This is the patient's side of the housing round an exoskeleton's right hip drive; 100 a year. From the hip axis and the housing's mid-plane, y is rearward and z up. The drive screw stands at y 62 and runs from z −34 up into the motor, which stands over the housing's open top. The housing reaches from z −40 to 147, and the drive's parts in it reach 17 mm sideways. This half keeps the 10 mm idler axles at (47, −20) and (47, 120), 4 kN each, and locates the drive's 6 mm thrust pins at (33, 142) and (90, 142), 1 kN each. A 25 mm joint pin enters from this side. The torso bracket bolts to the rear face, y 98, with M6 screws 10 mm off the mid-plane at z 44 and 76, and resists 120 N·m. The leg link has a 10 mm web between 64 mm pulleys, which turn within 14.5 mm of the mid-plane. Its neck, whose rear face is 10 mm off the axis, stops turned 30° rearward; its flat beak, 21 mm off the axis, stops against a flank that faces 131° from rearward, measured upward. Fingers must not reach the pulleys. An angle sensor strip, 51 × 10 × 2.4, points outward from the axis at 50°. For a thigh set under 415 mm, an M5 screw across both halves at (4.9, 39.7) must stop the beak earlier, at 122° of hip flexion, before the knee's motor cap strikes the hip's; it takes 3.4 kN in double shear. Otherwise it is parked at (91.5, 24).

The torque leaves through the rear edge, so that edge decides where metal stays. The room is milled to leave 11 mm there, and the M6 threads use all of it. Prying over the bracket's face puts about 1.4 kN on each screw of the loaded pair. The edge is hollowed to 3 mm only above and below them.

The half is milled from 7075-T6 plate. The side wall is 3 mm: an idler axle presses on it with 4,000 / 30 = 133 MPa. The joint pin's bore goes right through a 5.5 mm cheek, and the sensor lies in a pocket 2.5 mm deep.

A hood of 36 mm radius closes over the pulley. It leaves 5.5 mm beside the mid-plane, so with its mate only the link's smooth web comes out. The chin below stops the neck, and the flank up to the throat stops the beak, metal on metal.

Two M5 threads take a movable stop screw and its parking place.

CAD program (CadQuery, mm):

```python
"""Right hip inner half."""

import math
import cadquery as cq


def polar(r, angle):
    return r * math.cos(math.radians(angle)), r * math.sin(math.radians(angle))


HIP_TILT = 18
UPRIGHT = 10
HIP_RANGE = (-20, 135)
SCREW_OFFSET = 62
IDLER_R = 15
BOX_HALF, BOX_DEEP, BOX_LONG, ROOM_X, CHEEK_X = 20, 36, 187, 17, 14.5
ROOM = (-33, 25, 3, 177)
HIP_END = -40
IDLER_Z = (20, 160)
IDLER_RIM = 33
IDLER_PIN = 10
OVERRUN = 2  # degrees past the range at which link and housing meet
BOX_BOLTS, CAP_BOLTS, FOOT_BOLT = [(30.5, 22), (30.5, 100), (30.5, 166)], [(-30, 138), (30, 138)], (11, 9.8)
HEAD_BOLT, HEAD_PINS = (-22, 181.5), [(-29, 182), (28, 182)]
CHEEK_R = 21
PIN_D = 25
WEB_HALF = 5
WEB_R = 33
HIP_READER = 50
READER_LEAD = 62
HIP_BLOCK_BOLTS, BLOCK_BOLT_X = (44, 76), 10
HIP_CLIP = (38, 80)
REAR_CLIP = (92, 60)
HIP_THROAT, HIP_STOP = 50, HIP_TILT - UPRIGHT - (HIP_RANGE[0] - OVERRUN)
GUARD_X = 16.5
HOOD_R = 36
SHORT_STOP, STOP_EAR, STOP_PARKED = polar(40, 83), 15, (91.5, 24)
LUG_Y = (-8, 10)
PITCH = {3: 0.5, 4: 0.7}
CLEAR = {3: 3.4}


def swung(point, angle):
    """A point of a sketch, turned about the origin."""
    c, s = polar(1, angle)
    return point[0] * c - point[1] * s, point[0] * s + point[1] * c


def nose(a, b, r):
    """The corner between a and b, counter-clockwise, whose radius r is centred on the origin."""
    first = math.degrees(math.atan2(a[1], a[0]) + math.acos(r / math.hypot(*a)))
    span = (math.degrees(math.atan2(b[1], b[0]) - math.acos(r / math.hypot(*b))) - first) % 360
    return (*polar(r / math.cos(math.radians(span / 2)), first + span / 2), r)


def prism(depth, *corners):
    """Extrudes an outline from x = 0 to depth, through corners (y, z) or (y, z, radius)."""
    body = cq.Workplane("YZ").polyline([c[:2] for c in corners]).close().extrude(depth)
    for y, z, r in [c for c in corners if len(c) == 3]:
        body = body.edges(cq.selectors.NearestToPointSelector((depth / 2, y, z))).fillet(r)
    return body


def patch(depth, y0, y1, z0, z1):
    return prism(depth, (y0, z0), (y1, z0), (y1, z1), (y0, z1))


def bore(points, d, depth, x=0):
    """Cylinders along x at points (y, z); a negative depth runs towards -x."""
    return cq.Workplane("YZ", origin=(x, 0, 0)).pushPoints(points).circle(d / 2).extrude(depth)


def tap(points, d, depth, x=0):
    """A blind thread, with its drilled hole running on."""
    drilled = depth + math.copysign(2 * PITCH[d], depth)
    return bore(points, d, depth, x).union(bore(points, round(d - PITCH[d], 1), drilled, x))


def in_hip(y, z):
    return SCREW_OFFSET + y, HIP_END + z


def cartridge_features(half):
    """The room, seats and screw holes of one half. The thick wall is hollowed between its screws."""
    y0, y1, z0, _ = ROOM
    half = half.cut(prism(
        ROOM_X,
        (*in_hip(y0, z0), IDLER_RIM / 2 + 1),
        (*in_hip(y1, z0), 3.5),
        (*in_hip(y1, BOX_LONG), 3.5),
        (*in_hip(y0, BOX_LONG), 3.5),
    ))
    for low, high in [(29, 56), (144, 160)]:
        corners = [(0, low), (-y0, low), (-y0, high), (0, high)]
        half = half.cut(prism(ROOM_X, *[(*in_hip(*c), 6.5) for c in corners]))
    front, bottom = in_hip(-BOX_DEEP - 1, ROOM[3] - 0.1)
    back, top = in_hip(BOX_DEEP + 1, BOX_LONG + 1)
    half = half.cut(patch(ROOM_X, front, back, bottom, top))  # the head block

    half = half.cut(bore([in_hip(-IDLER_R, z) for z in IDLER_Z], IDLER_PIN, BOX_HALF))
    half = half.cut(bore([in_hip(*p) for p in HEAD_PINS], 6, BOX_HALF))
    half = half.cut(tap([in_hip(*p) for p in BOX_BOLTS], 4, 11))
    half = half.cut(bore([in_hip(*CAP_BOLTS[0])], 3, ROOM_X - BOX_HALF, BOX_HALF))
    half = half.cut(tap([in_hip(*CAP_BOLTS[1])], 3, -6, BOX_HALF))
    return (
        half.copyWorkplane(cq.Workplane("YZ", origin=(BOX_HALF, 0, 0)))
        .pushPoints([in_hip(*FOOT_BOLT), in_hip(*HEAD_BOLT)])
        .cskHole(CLEAR[3], 2 * 1.12 * 3, 90, depth=BOX_HALF - ROOM_X)
    )


def pivot_features(half):
    """The joint pin's seat, and the pocket of the angle reader."""
    pocket = [(16.5, -5.5), (69, -5.5), (69, 5.5), (16.5, 5.5)]
    return (
        half.cut(bore([(0, 0)], PIN_D, BOX_HALF))
        .cut(prism(ROOM_X, *[(*swung(p, HIP_READER), 3.5) for p in pocket]))
    )


def hip_outline(top):
    front, back = SCREW_OFFSET - BOX_DEEP, SCREW_OFFSET + BOX_DEEP
    throat, chin = (front, HIP_THROAT), (28, HIP_END)
    return prism(
        BOX_HALF,
        (back, top), (front, top), (*throat, 12), nose(throat, chin, CHEEK_R), (*chin, 20), (back, HIP_END, 10),
    )


def on_throat(along_it):
    """A point of the flank that runs from the hip's nose up to its throat."""
    y, z = SCREW_OFFSET - BOX_DEEP, HIP_THROAT
    return swung((CHEEK_R, -along_it), math.degrees(math.atan2(z, y) + math.acos(CHEEK_R / math.hypot(y, z))))


def hip_half():
    """The link's neck meets the chin in extension, and its beak meets the throat in flexion. A hood shuts in pulley, cords and anchors from throat to chin,
    and only the link's smooth web comes out between the two hoods. The guard cheek closes the nip at the chin from the side; its edge lies at 55 degrees and more to the neck, and pushes a finger off."""
    chin = [swung((LUG_Y[1], z), HIP_STOP) for z in (-70, 0)]
    lift = polar(STOP_EAR / 2 - 1, 130)
    brow, jaw = (SHORT_STOP[0] + lift[0], SHORT_STOP[1] + lift[1]), (40, HIP_END)

    def around(y, z, r):
        """Picks the edges that lie at a distance r from (y, z)."""
        return lambda e: abs(math.hypot(e.Center().y - y, e.Center().z - z) - r) < 0.01

    ear = (
        cq.Workplane(cq.Plane((0, *SHORT_STOP), (0, 1, -1), (1, 0, 0)))
        .circle(STOP_EAR / 2)
        .extrude(BOX_HALF)
    )
    half = (
        hip_outline(HIP_END + BOX_LONG)
        .union(ear)
        .edges("|X").filter(around(*SHORT_STOP, STOP_EAR / 2)).fillet(3.2)
        .faces(">X").edges().chamfer(1.5)
        .union(prism(GUARD_X, SHORT_STOP, brow, nose(brow, jaw, HOOD_R), jaw))
    )

    swept = [(-60, -60), *chin, on_throat(0), on_throat(41), (0, 60), (-60, 60)]
    half = half.cut(prism(WEB_HALF + 0.5, *swept)).cut(patch(WEB_HALF + 0.5, 0, 8.5, 16, 40))
    outside_hood = (
        prism(CHEEK_X, *swept)
        .cut(bore([(0, 0)], 2 * HOOD_R, CHEEK_X))
        .edges("|X").filter(around(0, 0, HOOD_R)).fillet(1.6)
    )
    half = (
        half.cut(outside_hood)
        .cut(bore([(0, 0)], 2 * WEB_R + 1, CHEEK_X))
        .cut(prism(CHEEK_X, (20, -20), (42, -20), (42, 45), (32, 45), (8.5, 16)))
    )

    half = cartridge_features(half)
    half = pivot_features(half)
    block_bolts = (
        cq.Workplane("XZ", origin=(0, SCREW_OFFSET + BOX_DEEP, 0))
        .pushPoints([(BLOCK_BOLT_X, z) for z in HIP_BLOCK_BOLTS])
        .circle(3)
        .extrude(BOX_DEEP - ROOM[1])
    )
    return (
        half.cut(block_bolts)
        .cut(tap([HIP_CLIP, REAR_CLIP], 3, -6, BOX_HALF))
        .cut(bore([SHORT_STOP, STOP_PARKED], 5, BOX_HALF))
        .cut(bore([polar(READER_LEAD, HIP_READER)], 10.5, -3, BOX_HALF))
    )


result = hip_half()
```
